Design the piston of a double-acting air cylinder, 20,000 a year. Datum: its front face, which meets a rubber ring (17 mm outside, 13 mm inside) at the end of the outward stroke.
- Runs in a hard-coated 20 mm bore at up to 500 mm/s.
- Rod from the front: 9.96 mm to a shoulder at 9 mm, then a 5.98 mm spigot, to be riveted flush at the rear with an 8.4 mm head.
- Slit rubber magnet: 12.8 mm bore, 19.3 mm outside, 5.5 mm wide, centred at 4.8 mm so that the switches find it.
- Two-way seal: 20 x 14 x 2.25 mm.
- Rear stop ring: 17 x 13 x 2 mm, with an inner tongue 0.6 mm thick and 12 mm in bore; its struck face lies at 15.2 mm.
- At the rear stop, a 1.5 mm side air hole centred at 14.2 mm must stay open.
- 1.3 kN at each stroke end. Keep it light and non-magnetic.

Light and non-magnetic points to aluminium. I turn it from 6061-T6 bar, nearly all in one chucking, so that lands, grooves and rod socket share an axis.

Three lands of 19.9 mm run in the bore with 0.1 mm of play. The magnet's groove is 13 mm at its root, 0.2 mm over the ring's free bore, so the slit ring grips it. That leaves 1.5 mm of wall round the rod socket. The seal's groove lies further back, over the thin spigot, where its 14 mm root has plenty of metal below.

The front is an 18 mm pad, wider than the rubber it meets. At the rear the last land ends at 13.2 mm, ahead of the air hole. A 12.8 mm hub with a 12 mm groove follows and holds the stop ring. The hub ends at 14.4 mm, 0.8 mm below the ring's face, and a 90° countersink sinks the rivet head flush with it.

The model, in OpenSCAD:

```openscad
// Piston. Its origin is on the front stop pad.

$fn = 96;
eps = 0.01;

BORE_D = 20;
STROKE = 25;  // +1 / 0
TRAVEL = STROKE + 0.3;  // between the stops, so that the tolerances leave the full stroke
ROD_D = 10;
EDGE = 0.3;  // lead-ins and broken edges
FLOOR_AT = 52;
BUMPER_T = 2;
BUMPER_PROUD = 0.8;  // over its hub, so that metal never strikes metal
HUB_D = 12.8;
HUB_GROOVE_D = 12;
HUB_GROOVE_W = 0.7;
HUB_H = BUMPER_T - BUMPER_PROUD;
FRONT_STOP_AT = 11.5;  // the face of the front rubber ring; like FLOOR_AT, from the cylinder's front end
PISTON_AT = FRONT_STOP_AT + TRAVEL;
PISTON_LENGTH = FLOOR_AT - BUMPER_PROUD - PISTON_AT;
PISTON_PLAY = 0.1;
PAD_D = 18;  // meets the front rubber ring
PAD_H = 0.5;
MAGNET_GROOVE_AT = 2;
MAGNET_GROOVE_D = 13;
MAGNET_GROOVE_W = 5.6;
SEAL_GROOVE_AT = 9;  // for a 20 x 14 two-way seal
SEAL_GROOVE_D = 14;
SEAL_GROOVE_W = 2.6;
SOCKET_DEPTH = 9;
SPIGOT_D = 6;
RIVET_D = 8.4;  // 90 degree countersink
RIVET_H = (RIVET_D - SPIGOT_D) / 2;

land = BORE_D - PISTON_PLAY;
seat = PISTON_LENGTH - HUB_H;

// A closed outline of [diameter, z] points, to revolve about z.
module half_section(points) {
    polygon([for (p = points) [p[0] / 2, p[1]]]);
}

// [diameter, z] points of a bumper's hub, from its seat through the groove to the lead-in on its lip.
function hub_outline(seat) =
    let (lip = seat + HUB_GROOVE_W, end = seat + HUB_H)
    [[HUB_GROOVE_D, seat], [HUB_GROOVE_D, lip], [HUB_D, lip], [HUB_D, end - EDGE], [HUB_D - 2 * EDGE, end]];

module groove(at, root_d, width) {
    translate([root_d / 2, at])
        square([(BORE_D - root_d) / 2, width]);
}

rotate_extrude()
    difference() {
        half_section(concat(
            [[0, 0], [PAD_D, 0], [PAD_D, PAD_H], [land - 2 * EDGE, PAD_H], [land, PAD_H + EDGE],
             [land, seat - EDGE], [land - 2 * EDGE, seat]],
            hub_outline(seat),
            [[0, PISTON_LENGTH]]));

        // Rod socket, spigot hole and rivet countersink
        half_section([
            [-eps, -eps], [ROD_D + 2 * EDGE, -eps], [ROD_D + 2 * EDGE, 0], [ROD_D, EDGE], [ROD_D, SOCKET_DEPTH],
            [SPIGOT_D + 2 * EDGE, SOCKET_DEPTH], [SPIGOT_D, SOCKET_DEPTH + EDGE],
            [SPIGOT_D, PISTON_LENGTH - RIVET_H], [RIVET_D, PISTON_LENGTH],
            [RIVET_D, PISTON_LENGTH + eps], [-eps, PISTON_LENGTH + eps]]);

        groove(MAGNET_GROOVE_AT, MAGNET_GROOVE_D, MAGNET_GROOVE_W);
        groove(SEAL_GROOVE_AT, SEAL_GROOVE_D, SEAL_GROOVE_W);
    }
```
